A micro servo's shaft turns this horn, which pulls one control cable while it pays out another. Taking the shaft's tip as zero, its 20-tooth spline, 3.9 mm over the teeth and 3.5 mm at the root, reaches 2.4 mm down, and the fixed bearing collar is 2.5 mm down. A 1.7 by 4.5 mm screw with a head 3.1 mm across and 0.8 mm high holds the horn on.

Each cable fork pivots on a 1.5 mm pin, 10.5 mm from the axis on opposite sides. Its slot is 1.5 mm wide and 8.4 mm deep from the pin. The shaft stalls at 0.072 N m, and the fuselage is 36 mm wide inside. There must be no play on the spline. We will need 100,000 a year.

Both pins lie on one line through the shaft, so one cable gains what the other gives up. The arms are 1.3 mm thick and leave 0.1 mm each side in the fork's slot. At stall 6.9 N acts 7.35 mm outside the hub: 51 N mm on an arm 6 mm wide is about 6.5 MPa, little enough for plain nylon. So the horn is moulded in PA6 and the arms narrow to 4.8 mm at the tips.

It measures 32.4 mm from tip to tip, inside the 36 mm. The arm reaches 5.7 mm past the pin, well short of the slot's end. Pin holes are 1.6 mm, free on the pin, with smaller 1.3 mm holes 2.6 mm to either side.

A 6.3 mm hub leaves 1.2 mm round the spline and grips 2.2 mm of it, ending 0.3 mm above the collar. The socket copies the spline without clearance. The screw head sits 0.7 mm deep on a 0.8 mm floor, so 3.7 mm of screw enters the shaft.

The part in CadQuery (millimetres):

```python
"""Horn. The top face is z = 0, 1.5 mm above the shaft's tip; the arms run along Y.

SPLINE_TOP, HORN_TOP and HUB_FOOT are heights above the servo's underside.
"""

import math
import cadquery as cq

LEAD_IN, FINE_LEAD_IN = 0.3, 0.1  # chamfers
SPLINE_TEETH, SPLINE_D, SPLINE_ROOT_D = 20, 3.9, 3.5  # 3.9 mm 20-tooth servo spline
SPLINE_TOP = 22.3
HORN_TOP, HORN_THICK, HORN_EDGE_R = 23.8, 1.3, 0.3
HORN_REACH, HORN_HUB_R, HORN_TIP_R, HUB_D = 16.2, 3.2, 2.4, 6.3
LINK_RADIUS, HORN_HOLE_PITCH, HORN_HOLE = 10.5, 2.6, 1.3
HORN_SINK_D = 3.6
HORN_SINK = 0.7
HORN_PIN_HOLE, HUB_FOOT = 1.6, 20.1
HORN_SCREW_CLEAR = 1.9


def polar(radius, degrees):
    return radius * math.cos(math.radians(degrees)), radius * math.sin(math.radians(degrees))


def spline_outline():
    step = 360 / SPLINE_TEETH
    corners = [(SPLINE_ROOT_D, -0.38), (SPLINE_D, -0.12), (SPLINE_D, 0.12), (SPLINE_ROOT_D, 0.38)]
    return [polar(d / 2, (k + share) * step) for k in range(SPLINE_TEETH) for d, share in corners]


tip = HORN_REACH - HORN_TIP_R
lean = math.degrees(math.asin((HORN_HUB_R - HORN_TIP_R) / tip))
(hub_x, hub_y), (tip_x, tip_y) = polar(HORN_HUB_R, lean), polar(HORN_TIP_R, lean)
hub_foot = HUB_FOOT - HORN_TOP

horn = (
    cq.Workplane("XY")
    .moveTo(hub_x, -hub_y)
    .threePointArc((HORN_HUB_R, 0), (hub_x, hub_y))
    .lineTo(tip_x, tip + tip_y)
    .threePointArc((0, HORN_REACH), (-tip_x, tip + tip_y))
    .lineTo(-hub_x, hub_y)
    .threePointArc((-HORN_HUB_R, 0), (-hub_x, -hub_y))
    .lineTo(-tip_x, -(tip + tip_y))
    .threePointArc((0, -HORN_REACH), (tip_x, -(tip + tip_y)))
    .close()
    .extrude(-HORN_THICK)
    .faces(">Z")
    .edges()
    .fillet(HORN_EDGE_R)
)
hub = cq.Workplane("XY", origin=(0, 0, hub_foot)).circle(HUB_D / 2).extrude(-HORN_THICK - hub_foot)
horn = horn.union(hub)

horn = (
    horn.faces(">Z")
    .workplane(origin=(0, 0, 0))
    .pushPoints([(0, side * LINK_RADIUS) for side in (-1, 1)])
    .cskHole(HORN_PIN_HOLE, HORN_PIN_HOLE + 2 * FINE_LEAD_IN, 90)
    .faces(">Z")
    .workplane(origin=(0, 0, 0))
    .pushPoints([(0, side * LINK_RADIUS + s * HORN_HOLE_PITCH) for side in (-1, 1) for s in (-1, 1)])
    .hole(HORN_HOLE)
    .faces(">Z")
    .workplane(origin=(0, 0, 0))
    .cboreHole(HORN_SCREW_CLEAR, HORN_SINK_D, HORN_SINK)
)

# Splined socket: a push fit without play, in which the horn screw spreads the shaft tight
socket = (
    cq.Workplane("XY", origin=(0, 0, hub_foot))
    .polyline(spline_outline())
    .close()
    .extrude(SPLINE_TOP - HORN_TOP - hub_foot)
)
mouth = cq.Solid.makeCone(SPLINE_ROOT_D / 2 + LEAD_IN, SPLINE_ROOT_D / 2, LEAD_IN, cq.Vector(0, 0, hub_foot))

result = horn.cut(socket).cut(cq.Workplane(obj=mouth))
```
